The front of a sheet-metal control cabinet needs a stiff frame around its door. This piece is the upright at either side.

- Cabinet front: 600 x 500 mm. Door opening: 550 mm wide, 450 mm high, centred.
- Matching frame pieces run along top and bottom and meet this one at the corners. They carry the hinges.
- The cabinet's 1.5 mm side sheet ends 3 mm behind the front face and is welded on there.
- The closed door fills the first 20 mm of depth. On the lock side a stop bar 5 mm thick is welded on directly behind it.
- On the hinge side the fully opened door comes to rest against the upright.
- Indoor air with oil mist; coated after welding.
- Four a year, one shape for both sides.

Standard angle steel does everything asked here without a bend or a tool. One leg faces forward and covers the 25 mm between opening and cabinet edge. The other runs inward along the opening. It has to reach past the door's 20 mm and the stop's 5 mm, so 25 mm is just enough, and an equal 25 x 25 x 3 mm angle fits both ways. The 3 mm wall also fills the step in front of the side sheet and gives the weld some body; a lip folded from the 1.5 mm sheet would be softer where the door strikes.

Both ends are mitred at 45°, from 450 mm along the opening to 500 mm outside, so the corners close with one short weld each. The piece is symmetrical end to end. Turned over, it becomes the opposite upright.

The model, in CadQuery:

```python
"""Cabinet jamb."""

import cadquery as cq

CABINET_H = 500
ANGLE = 25
ANGLE_T = 3


def frame_angle(opening):
    """Angle steel with its corner along the door opening, mitred at both ends."""
    angle = (
        cq.Workplane("XY")
        .workplane(offset=-opening / 2 - ANGLE)
        .polyline([(0, 0), (ANGLE, 0), (ANGLE, ANGLE_T), (ANGLE_T, ANGLE_T), (ANGLE_T, ANGLE), (0, ANGLE)])
        .close()
        .extrude(opening + 2 * ANGLE)
    )
    mitre = (
        cq.Workplane("XZ", origin=(0, ANGLE, 0))
        .polyline([(0, -opening / 2), (ANGLE, -opening / 2 - ANGLE), (ANGLE, opening / 2 + ANGLE), (0, opening / 2)])
        .close()
        .extrude(ANGLE)
    )
    return angle.intersect(mitre)


result = frame_angle(CABINET_H - 2 * ANGLE)
```
